- Joins a thin wooden arm to the servo at a desk robot's shoulder.
- Datum: the shaft's axis and the outer face of the servo's horn.
- Horn: hub 7 mm across and 4.5 high. One arm, 1.6 thick and flush with the outer face, tapers from 6 mm wide at the axis to a round tip 4 mm across, centred 14.5 mm from the axis.
- An M2.5 x 12 screw with a 5 mm head goes into the shaft, whose end lies 1.3 mm below the datum face and is tapped 7 deep.
- Arm: a 3 mm beech rod, square to the shaft and pointing away from the horn's arm. It starts within 10 mm of the axis. Rod and hand weigh 7 g.
- The robot's side wall is 9.8 mm inward of the datum face; the part must swing clear of it.
- Stall torque 0.18 N·m; the rod bends visibly in the swing plane.
- A broken rod is changed without taking this part off.
- Two a year.

Torque should pass through shape, not friction, so the inner face has a pocket of the horn's outline, 2.3 mm deep with 0.2 mm play. The centre screw only holds the parts together. Its head seats 8 mm above the inner face, which leaves 5 mm of thread in the shaft. The inner face clears the side wall by 7.5 mm.

The rod slides 24 mm into a 3.1 mm socket in a 7 mm tube. An M2 set screw clamps it from the side, through a boss with a 3 mm brass insert, because a thread in plastic would wear with each change. The last 9 mm of the tube is slit 2 mm wide. The slit leaves two prongs, one on each side of the rod in the swing plane, which give as it bends.

It is printed solid in PLA, lying down, so the layers run along the prongs. The socket is then drilled to size.

The part in CadQuery (millimetres):

```python
"""Arm mount. x runs along the rod, z outward along the shoulder's axis from the inner face; the horn's outer face lies at z = 2.3."""

import cadquery as cq

LEAD_IN = 0.4
TUBE_D, TUBE_Z = 7, 7  # the mount's socket tube, and its axis above the mount's inner face
MOUNT_TIP, MOUNT_TAIL = 30, 19  # from the shoulder's axis
HUB_W, HUB_T, HUB_NOSE, HUB_R = 12, 6.5, 7, 0.5
SLIT_W, SLIT_L, PRONG_D, PRONG_R = 2, 9, 6.8, 0.7
SOCKET_D, SOCKET_DEEP = 3.1, 24  # the rod slides into the mount
ROD_SCREW = 2
ROD_SCREW_X = 9
ROD_INSERT_D, ROD_INSERT_L = 3, 3  # the screw's heat-set insert
POCKET_DEEP, POCKET_PLAY = 2.3, 0.2  # for the horn
SCREW_SEAT_Z, SCREW_SEAT_D, SCREW_HOLE_D = 8, 5.4, 2.8  # for a 5 mm head
HORN_HUB_D = 7
HORN_TIP_D = 4
HORN_ARM = 14.5
BOSS_D = 6.4
ROD_SCREW_AT = cq.Workplane("XZ", origin=(ROD_SCREW_X, 0, TUBE_Z))  # on the rod's axis, looking out along the screw


def horn_outline(play=0.0):
    """The servo's one-armed horn, pointing to -x."""
    root, tip = HORN_HUB_D / 2 - 0.5 + play, HORN_TIP_D / 2 + play
    return (
        cq.Sketch()
        .circle(HORN_HUB_D / 2 + play)
        .push([(-HORN_ARM, 0)])
        .circle(tip)
        .reset()
        .polygon([(0, -root), (0, root), (-HORN_ARM, tip), (-HORN_ARM, -tip), (0, -root)])
        .clean()
    )


along = cq.Workplane("YZ", origin=(0, 0, TUBE_Z))

mount = (
    cq.Workplane("XY")
    .center((HUB_NOSE - MOUNT_TAIL) / 2, 0)
    .rect(HUB_NOSE + MOUNT_TAIL, HUB_W)
    .extrude(HUB_T)
    .edges("|Z")
    .fillet(HUB_R)
)
tube = along.workplane(offset=-MOUNT_TAIL).circle(TUBE_D / 2).extrude(MOUNT_TAIL + MOUNT_TIP - SLIT_L)

# a slit leaves two prongs, which give with the rod
prong_outline = (
    cq.Sketch()
    .circle(PRONG_D / 2)
    .rect(SLIT_W, 2 * TUBE_D, mode="s")
    .vertices(">Y or <Y")
    .fillet(PRONG_R)
)
prongs = along.workplane(offset=MOUNT_TIP - SLIT_L).placeSketch(prong_outline).extrude(SLIT_L)

boss = ROD_SCREW_AT.circle(BOSS_D / 2).extrude(HUB_W / 2)  # boss for the set screw

mount = (
    mount.union(tube)
    .union(prongs)
    .union(boss)
    .copyWorkplane(ROD_SCREW_AT.workplane(offset=HUB_W / 2))
    .cboreHole(ROD_SCREW + 2 * POCKET_PLAY, ROD_INSERT_D, ROD_INSERT_L + LEAD_IN, HUB_W / 2)
    .copyWorkplane(along.workplane(offset=MOUNT_TIP))
    .cskHole(SOCKET_D, SOCKET_D + 2 * LEAD_IN, 90, SOCKET_DEEP)
)

pocket = cq.Workplane("XY").placeSketch(horn_outline(POCKET_PLAY)).extrude(POCKET_DEEP)
mount = (
    mount.cut(pocket)
    .faces("<Z")
    .edges(cq.selectors.BoxSelector((1 - MOUNT_TAIL, 1 - HUB_W / 2, -1), (HUB_NOSE - 1, HUB_W / 2 - 1, 1)))
    .chamfer(LEAD_IN)
)

seat = cq.Workplane("XY", origin=(0, 0, SCREW_SEAT_Z))
mount = mount.cut(seat.circle(SCREW_SEAT_D / 2).extrude(TUBE_D))
mount = mount.cut(seat.circle(SCREW_HOLE_D / 2).extrude(-SCREW_SEAT_Z))

result = mount
```
